Inside a mass detector's vacuum chamber, at 230 C, this body encloses the space where sample vapour is ionised and holds everything round it; distances run along the ion path from its rear face, and a quadrupole begins at 50 mm. A 30.1 mm ring carries it over the first 12 mm; a repeller with a 12 mm disc goes in from the front, and the 8 mm ceramic bush that carries it, 11.5 mm long, from the rear; two 8 mm filament plugs face each other from above and below at 18; a 6 mm transfer tube arrives from one side at 24, its tip 9.5 mm from the axis, and the source must lift straight up off it; and a lens stack of 21.9 x 18.4 mm, with 5.8 mm lugs on the side away from the tube, goes in from the front. Heater and sensor are rods of 3.15 x 21 mm, 15.6 mm apart on one flange, which an M3 screw holds to the rear face 11.5 mm from the axis, on the side away from the tube; 1,000 bodies are needed a year.

One turned body keeps repeller, filaments and lenses on a common axis, which separate plates would have to be shimmed to. It is 316 bar, clean in vacuum and sound at 230 C, 30 mm across and 48.5 long.

Three bores follow each other: 8 mm for the repeller's bush up to 12, 14 mm for the ionising space up to 30, and 22 mm for the lens stack. The stack has 0.1 mm of spare length and is held by a set screw. A cross hole of 8 mm at 18 takes both filaments.

The transfer tube's tip lies in a flat channel, 8 mm wide, that is milled from top to bottom; the source therefore lifts off without moving the tube. A 3.2 mm hole leads from there into the ionising space. On the other side a 6 mm slot lets out the lenses' lugs.

Heater and sensor have 3.2 mm pockets on an 11 mm radius, midway in the wall, with 2.4 mm of steel on either side.

The model, in CadQuery:

```python
"""Ion source. z runs along the ion path from the rear face, the transfer tube arrives from +x, and -y is up."""

import math
import cadquery as cq


def polar(r, angle, centre=(0, 0)):
    return (centre[0] + r * math.cos(math.radians(angle)), centre[1] + r * math.sin(math.radians(angle)))


PITCH = {3: 0.5}  # ISO metric coarse
LINE = (98, 295)  # y and z of the transfer line in the whole instrument, whose y runs along the ion path; the source's rear face is at SOURCE_Y there
SOURCE_Y = 74
SOURCE_L = 48.5
REPELLER_Z = 12
FILAMENT_Z = 18
LENS_Z = 30
LENS_PITCH = 4.6
LENS_SLOT = 6
LINE_SEAT = 9
LINE_CHANNEL = 8
SOURCE_POCKETS, SOURCE_POCKET_L = [polar(11, a) for a in (135, 225)], 22  # heater and sensor
SOURCE_HEATER_SCREW, LENS_SET_SCREW = (-11.5, 0, -1.5), (0, 10.95 + 4, LENS_Z + 3 * LENS_PITCH + 1.8)
FILAMENT_SET_SCREWS = [(0, -11.5), (0, 11.5)]

slots = True

line = LINE[0] - SOURCE_Y
source = (
    cq.Workplane("XZ")
    .polyline([(4, 0), (14.5, 0), (15, 0.5), (15, SOURCE_L - 0.5), (14.5, SOURCE_L), (11, SOURCE_L), (11, LENS_Z), (7, LENS_Z), (7, REPELLER_Z), (4, REPELLER_Z)])
    .close()
    .revolve(360, (0, 0, 0), (0, 1, 0))
)
source = source.cut(cq.Workplane("XZ").center(0, FILAMENT_Z).circle(8 / 2).extrude(15, both=True))  # for the two filaments
source = source.cut(cq.Workplane("XY").pushPoints(FILAMENT_SET_SCREWS).circle(3 / 2).extrude(FILAMENT_Z))
source = source.cut(cq.Workplane("YZ").center(0, line).circle(3.2 / 2).extrude(15))
source = source.cut(cq.Workplane("XY").pushPoints(SOURCE_POCKETS).circle(3.2 / 2).extrude(SOURCE_POCKET_L))

# Blind thread, drilled three pitches deeper
heater_screw = cq.Workplane("XY", origin=SOURCE_HEATER_SCREW)
source = source.cut(heater_screw.circle(3 / 2).extrude(8))
source = source.cut(heater_screw.circle((3 - PITCH[3]) / 2).extrude(8 + 3 * PITCH[3]))

source = source.cut(cq.Workplane("XZ", origin=LENS_SET_SCREW).workplane(offset=-1).circle(3 / 2).extrude(6 + 1))

if slots:
    # the lenses' tabs stand out of this
    source = source.cut(
        cq.Workplane("XY", origin=(-12, 0, LENS_Z)).box(8, LENS_SLOT, SOURCE_L - LENS_Z, centered=(True, True, False))
    )
    source = source.cut(
        cq.Workplane("XY", origin=(LINE_SEAT, 0, line)).box(16 - LINE_SEAT, 32, LINE_CHANNEL, centered=(False, True, True))
    )

result = source
```
